Between the segments of a cooking screw we want a restriction that works the dough harder. Two sit in each extruder; we build 200 extruders a year.

It slides on a 29.95 mm shaft and is turned by a key 8 mm wide, whose top is 18 mm from the axis. Screw segments press on both its faces. Their cores are 48 or 52 mm across on the inlet side, and 52 or 54 mm on the die side. Around it lies a fixed liner with a 72 mm bore and six lengthwise grooves, 8 mm wide and 2.5 mm deep.

Dough passes at 120 to 160 °C and wears whatever it rubs on. The stack is clamped with 19 kN, and die pressure can add 31 kN. The screw turns at 583 rpm and must not touch the liner.

Wear and 50 kN of end load call for a hard ring with true faces. It is 42CrMo4, turned, broached, hardened to 50 HRC, and then ground in the bore and on both faces.

On the inlet side it starts at 52 mm, close to the segments' cores, and rises at about 40° to 67 mm, so the dough is led into the gap and meets a square step of 2 mm at most. The 67 mm land leaves 2.5 mm all round in the 72 mm bore. The ring is 16 mm long.

The keyway runs right through, so that it can be broached, and reaches 18.3 mm from the axis, 0.3 mm clear of the key. At the small end more than 7 mm of wall remains over it. Against a 48 mm core the face bears on about 990 mm²: 50 kN gives 51 MPa.

The part in OpenSCAD (millimetres):

```openscad
// Shear ring.

$fn = 96;

KEY = [  // DIN 6885: shaft, width, height, depth in the shaft
    [19, 6, 6, 3.5],
    [25, 8, 7, 4],
    [30, 8, 7, 4],
    [48, 14, 9, 5.5],
    [55, 16, 10, 6],
];
CORE_D = 30;
RING_L = 16;
SIZE = 1;  // 45 degree chamfer on the square corners
SHEAR_RING = [  // [radius, z]
    [67 / 2 - SIZE, 0],
    [67 / 2, SIZE],
    [67 / 2, 7],
    [52 / 2, RING_L],
    [CORE_D / 2 + SIZE, RING_L],
    [CORE_D / 2, RING_L - SIZE],
    [CORE_D / 2, SIZE],
    [CORE_D / 2 + SIZE, 0],
];
eps = 0.01;

function key(d) = [for (k = KEY) if (k[0] == d) k][0];
function key_top(d) = d / 2 + key(d)[2] - key(d)[3];
function keyway_top(d) = key_top(d) + 0.3;

module keyway() {
    width = key(CORE_D)[1];
    translate([0, -width / 2, -eps])
        cube([keyway_top(CORE_D), width, RING_L + 2 * eps]);
}

module ring() {
    difference() {
        rotate_extrude() polygon(SHEAR_RING);
        keyway();
    }
}

ring();
```
